Design the support behind a service robot's rear face. Datum: floor under the drive axle, x forward, z up, y from the middle.

It stands on a plate whose top is at z = 132, with 4.5 mm holes at x = -314, y = ±110 and ±130, reached from below. Above z = 200 it carries a 100 x 170 mm circuit board (six M3 points, 90 x 80 mm pitch) and a 97 x 150 mm motor driver of 0.43 kg (M4, 80 x 134 mm).

A charging plate lies against it at x = -326.8, with M3 studs at y = ±150, z = 160. M3 cover screws arrive at y = ±172 and ±117, z = 181, and y = ±135, z = 191. A 116 mm wide contact block up to z = 142 and a push button at y = 0, z = 186 reach inward between them.

The battery behind it, ending at x = -180 but with a handle that reaches to x = -220 at z = 257 to 267, leaves through the rear, so this must come out first. 200 a year.

One sheet can be foot, wall and shelf. I laser cut 2 mm DC01, make two bends and zinc plate it. The wall stands at x = -326.8 against the charging plate, the foot turns 23 mm forward, and the top at z = 217 runs forward to x = -208, 28 mm clear of the battery's body and 40 mm under its handle. It is 360 mm wide.

The middle of wall and foot is cut away, 200 mm wide and up to z = 205. Without that window the contact block and the push button would hit the wall. It leaves a leg 80 mm wide on each side, which holds all the screw points of wall and foot.

Press-in nuts take the M4 screws from below and the six M3 cover screws from behind, so nobody has to hold a nut inside. With the cover off and four screws undone, the shelf slides out backwards with its electronics and frees the battery. The board stands on six press-in standoffs; the driver is screwed from underneath through 4.5 mm holes.

The part in build123d (millimetres):

```python
"""Rear shelf. Stands on the base plate, backs the rear cover and carries the power board and the wheel driver."""

from build123d import *

REAR_X = -330
SKIN_T = 1.2
REAR_SCREWS = [(s * u, z) for s in (-1, 1) for u, z in ((172, 181), (135, 191), (117, 181))]
DOCK_STUDS = [(-150, 160), (150, 160)]  # hold the charging plate to the rear shelf, behind the cover
BRACKET_T = 2
CASTOR_H = 128
BASE_T = 4
BASE_Z = CASTOR_H + BASE_T
SHELF_X = REAR_X + SKIN_T + BRACKET_T  # rear shelf
SHELF_Z, SHELF_FRONT, SHELF_HALF, SHELF_FOOT, SHELF_WINDOW = 217, -208, 180, -304, (100, 205)
SHELF_SCREWS = [(-314, s * y) for s in (-1, 1) for y in (110, 130)]
CLINCH = {3: (4.2, 6.3, 1.5), 4: (5.4, 7.9, 2), 5: (6.4, 8.7, 2)}  # self-clinching nuts: hole, body, height
STANDOFF_HOLE = CLINCH[3][0]
POWER_BOARD_AT = (-262, 85)
POWER_HOLES = [(u, v) for u in (-45, 45) for v in (-80, 0, 80)]
DRIVER = ((-262, -90), (97, 150, 31), (80, 134))
CLEAR = {3: 3.4, 4: 4.5, 5: 5.5, 6: 6.6, 8: 9}  # clearance holes
THROUGH = 2000


def block(xs, ys, zs, mode=Mode.ADD):
    """A box between two x, two y and two z."""
    spans = [sorted(pair) for pair in (xs, ys, zs)]
    with Locations(tuple(a for a, _ in spans)):
        Box(*(b - a for a, b in spans), align=Align.MIN, mode=mode)


def holes(points, d, plane=Plane.XY, depth=None):
    """Holes square to a plane: right through, or so deep under it."""
    with Locations(*[plane.location * Pos(*p) for p in points]):
        Hole(d / 2, depth) if depth else Cylinder(d / 2, THROUGH, mode=Mode.SUBTRACT)


def corners(middle, pitch):
    return [(middle[0] + i * pitch[0] / 2, middle[1] + j * pitch[1] / 2) for i in (-1, 1) for j in (-1, 1)]


def folded(points, t, plane):
    """Section of a sheet of thickness t bent at an inside radius of t; the points are its middle line."""
    pts = [Vector(*p) for p in points]
    ways = [(b - a).normalized() for a, b in zip(pts, pts[1:])]
    lefts = [Vector(-w.Y, w.X) for w in (ways[0], *ways, ways[-1])]
    shifts = [(a + b) * (t / 2 / (1 + a.dot(b))) for a, b in zip(lefts, lefts[1:])]
    with BuildSketch() as section:
        Polygon(*[p + s for p, s in zip(pts, shifts)], *[p - s for p, s in zip(pts[::-1], shifts[::-1])], align=None)
        for p, s, a, b in zip(pts[1:], shifts[1:], ways, ways[1:]):
            inside = s if a.cross(b).Z > 0 else -s
            fillet(section.vertices().sort_by_distance(p + inside)[0], t)
            fillet(section.vertices().sort_by_distance(p - inside)[0], 2 * t)
    return plane * section.sketch


SIDE = Plane.XZ  # x and z as they lie in the robot


def placed(points, middle):
    return [(middle[0] + u, middle[1] + v) for u, v in points]


h, (half, top) = BRACKET_T / 2, SHELF_WINDOW
line = [(SHELF_FOOT, BASE_Z + h), (SHELF_X + h, BASE_Z + h), (SHELF_X + h, SHELF_Z - h), (SHELF_FRONT, SHELF_Z - h)]
with BuildPart() as shelf:
    extrude(folded(line, BRACKET_T, SIDE), amount=SHELF_HALF, both=True)
    block((SHELF_X, SHELF_FOOT), (-half, half), (BASE_Z, top), Mode.SUBTRACT)
    holes(REAR_SCREWS, CLINCH[3][0], Plane.YZ)
    holes(DOCK_STUDS, CLEAR[3], Plane.YZ)
    holes(SHELF_SCREWS, CLINCH[4][0], Plane.XY.offset(BASE_Z + BRACKET_T), BRACKET_T)
    holes(placed(POWER_HOLES, POWER_BOARD_AT), STANDOFF_HOLE, Plane.XY.offset(SHELF_Z), BRACKET_T)
    holes(corners(DRIVER[0], DRIVER[2]), CLEAR[4], Plane.XY.offset(SHELF_Z), BRACKET_T)

result = shelf.part
```
